- Rotating cutter of a hand-cranked meat grinder: shears meat against the holes of a fixed steel plate.
- Datum: the plate's rear face at z 0; z runs back to the auger.
- The plate's holes reach 22.1 mm from the axis.
- The chamber is 47 mm across, narrowing to 46.6; a key stands in to radius 23 mm.
- Driven by a stud: square 9.2 mm, corners rounded to 12 mm, from z 1 to 6. The knife must tilt freely on it.
- The auger's nose presses on its back at z 6.
- Turns clockwise seen from the auger, 65 turns a minute, up to 11.2 N m.
- Meat has to pass between auger and plate. Washed by hand, resharpened by grinding. 50,000 a year.

Four blades cut each hole four times a turn and leave open quarters for the meat. The shape is too free for stamping, so it is investment cast in 420 stainless, hardened to about 53 HRC. Grinding the one flat face sharpens all four edges, at the factory and later.

The span is 44.5 mm: its radius of 22.25 mm just covers the holes and stays at least 0.75 mm off the key. The leading flanks lean back to a 55° edge. Each blade tapers from 8 × 5.5 mm at the centre to about 4.5 × 3 mm at the tip. If one tip takes the whole torque, that is 11.2 / 0.02225 = 503 N, or about 500 MPa at the hub, well below the strength of the hardened steel.

The hub is 17 mm across and 6 mm thick. Its square hole of 9.6 mm leaves 0.4 mm on the stud, so the face can lie flat.

CAD program (FreeCAD, mm):

```python
"""Knife. Four raked blades, ground flat on the side of the plate."""

from math import radians, tan
import FreeCAD as App
import Part
from FreeCAD import Vector

KNIFE_D, KNIFE_T, KNIFE_HUB_D, BLADES = 44.5, 6, 17, 4
EDGE_OFFSET, EDGE_ANGLE = 2.5, 55
BLADE_ROOT, BLADE_TIP = (8, 5.5), (4.5, 3)  # width and thickness
SQUARE = 9.2
SQUARE_PLAY = 0.4


def blade_section(x, width, thick):
    points = [(0, 0), (width, 0), (width - 0.3, thick), (thick / tan(radians(EDGE_ANGLE)), thick)]
    points.append(points[0])
    return Part.makePolygon([Vector(x, y - EDGE_OFFSET, z) for y, z in points])


blade = Part.makeLoft(
    [blade_section(0, *BLADE_ROOT), blade_section(KNIFE_D / 2 + 0.5, *BLADE_TIP)],
    True,  # solid
    True,  # ruled
)
blade = blade.common(Part.makeCylinder(KNIFE_D / 2, KNIFE_T))

knife = Part.makeCylinder(KNIFE_HUB_D / 2, KNIFE_T)
for i in range(BLADES):
    knife = knife.fuse(blade.rotated(Vector(0, 0, 0), Vector(0, 0, 1), i * 360 / BLADES))

side = SQUARE + SQUARE_PLAY
square = Part.makeBox(side, side, KNIFE_T, Vector(-side / 2, -side / 2, 0))
square = square.makeFillet(0.8, [e for e in square.Edges if e.BoundBox.ZLength > KNIFE_T / 2])

result = knife.cut(square).removeSplitter()
Part.show(result)
```
